The gripper must come off its arm without disturbing the plate that stays bolted there. This part is the gripper's half of that joint. Z is measured from the arm flange, angles about its axis; millimetres.

Requirements:
- Arm plate's face at Z 8. Its spigot is 29.7 across and reaches Z 18.5.
- Two tabs on the plate, inner faces at radius 28.15, reach Z 16.5: 9 wide at 285°, 12 wide at 105°. An M3 lock screw passes radially inward through each at Z 12.
- Heads of four M6 screws stand on the plate, on a 50 circle from 240°.
- Cradle's face at Z 21, with M3 threads at radius 22 (87°, 177°, 267°) and 27 (357°). Its pocket is a 29.6 circle centred 7.5 along 0°, with a tail 21.5 long and 29.6 wide toward 180°.
- The surrounding shell has a 64 bore.
- Bending moment up to 4.2 N m.
- Three a year, used indoors.

The part is mostly pockets opening in three directions, which powder printing in PA12 makes without supports or tooling. Nylon also stands being taken on and off.

A 30 mm bore, 11 mm deep, takes the spigot with 0.3 mm of play and has a 1 mm lead-in, so the spigot guides the gripper before the tabs engage. The tab pockets have 0.3 mm of play on each side. Because one is wider, the gripper can't go on turned round. Behind each tab lies a threaded insert for the lock screw, since a screw straight into nylon would wear with repeated use.

Pockets 6.5 mm high clear the M6 heads and open at the rim. On top, a 2 mm pilot fits the cradle's pocket with 0.25 mm of play all round; its shape both centres and clocks the connector. The four M3 heads sit at Z 15, which leaves 6 mm of nylon under the cradle's face to clamp.

CAD program (build123d, mm):

```python
"""Quick connector."""

import math
from build123d import *

CLEAR = {2: 2.4, 2.5: 2.9, 3: 3.4}  # clearance holes
BORE = {2.5: 5.2, 3: 6.2}  # counterbores
INSERT_HOLE_L = 5.5
LEAD_IN = 0.4
PLATE_H = 8
CRADLE_Z = 21
FLANGE_D = 63
FLANGE_PCD = 50
FLANGE_ANGLE = 240
SPIGOT_D = 30
SPIGOT_H = 10.5
HEAD_POCKET_W, HEAD_POCKET_H = 11.5, 6.5
TAB_ANGLES, TAB_WIDTHS, TAB_H, TAB_R = (285, 105), (9, 12), 8.5, 28  # the tab at 105 degrees is wider, so that the gripper goes on one way only
TAB_SIDE_PLAY = 0.3
LOCK_Z = 12
CONNECTOR_BOLTS, CONNECTOR_BOLT_Z = ((22, 267), (27, 357), (22, 87), (22, 177)), 15  # radius and angle; one stands clear of the encoder
ENCODER_ROOM_W = 29.6
ENCODER_ROOM_TAIL = 21.5
PILOT_H, PILOT_PLAY = 2, 0.25  # the connector's pilot in the encoder's pocket centres and clocks it
MODULE = 1
PINION_TEETH = 30
WHEEL_TEETH = 60
DRIVE_X = 52.5
MOTOR_X = DRIVE_X - MODULE * (PINION_TEETH + WHEEL_TEETH) / 2
BASE = (Align.CENTER, Align.CENTER, Align.MIN)
UP, DOWN = (0, 0, 1), (0, 0, -1)
CUT = Mode.SUBTRACT


def both(v):
    return (-v, v)


def polar(r, angle, z=0):
    return (r * math.cos(math.radians(angle)), r * math.sin(math.radians(angle)), z)


def block(xs, ys, zs, mode=Mode.ADD):
    with Locations((min(xs), min(ys), min(zs))):
        Box(*(abs(b - a) for a, b in (xs, ys, zs)), align=Align.MIN, mode=mode)


def rod(d, start, way, length, mode=Mode.ADD):
    with Locations(Plane(start, z_dir=way)):
        Cylinder(d / 2, length, align=BASE, mode=mode)


def hole(d, start, way, length):
    rod(d, start, way, length, CUT)


def lead_in(d, start, way, size=LEAD_IN):
    with Locations(Plane(start, z_dir=way)):
        Cone(d / 2 + size, d / 2, size, align=BASE, mode=CUT)


def insert_hole(m, start, way, length=INSERT_HOLE_L):
    hole(m + 1, start, way, length)


def encoder_room(play=0):
    """The encoder's pocket, on the cradle's underside."""
    with BuildSketch(Plane.XY.offset(CRADLE_Z)) as room:
        with Locations((MOTOR_X, 0)):
            Circle(ENCODER_ROOM_W / 2 - play)
            Rectangle(ENCODER_ROOM_TAIL - play, ENCODER_ROOM_W - 2 * play, align=(Align.MAX, Align.CENTER))
    return room.sketch


with BuildPart() as connector:
    rod(FLANGE_D, (0, 0, PLATE_H), UP, CRADLE_Z - PLATE_H)
    extrude(encoder_room(PILOT_PLAY), amount=PILOT_H)
    chamfer(connector.edges().group_by(Axis.Z)[-1], 0.6)
    hole(SPIGOT_D, (0, 0, PLATE_H), UP, SPIGOT_H + 0.5)
    lead_in(SPIGOT_D, (0, 0, PLATE_H), UP, 1)
    with BuildSketch(Plane.XY.offset(PLATE_H)):  # pockets over the heads of the arm's four M6 screws
        with PolarLocations(FLANGE_PCD / 2 + HEAD_POCKET_W / 2, 4, FLANGE_ANGLE):
            SlotCenterToCenter(HEAD_POCKET_W, HEAD_POCKET_W)
    extrude(amount=HEAD_POCKET_H, mode=CUT)
    for angle, wide in zip(TAB_ANGLES, TAB_WIDTHS):
        with PolarLocations(TAB_R, 1, angle):
            block((0, wide), both(wide / 2 + TAB_SIDE_PLAY), (PLATE_H, PLATE_H + TAB_H + 0.4), CUT)
            insert_hole(3, (0, 0, LOCK_Z), (-1, 0, 0), 6)
    with Locations(*[polar(*bolt) for bolt in CONNECTOR_BOLTS]):
        hole(CLEAR[3], (0, 0, CRADLE_Z), DOWN, CRADLE_Z)
        hole(BORE[3], (0, 0, CONNECTOR_BOLT_Z), DOWN, CRADLE_Z)

result = connector.part
```
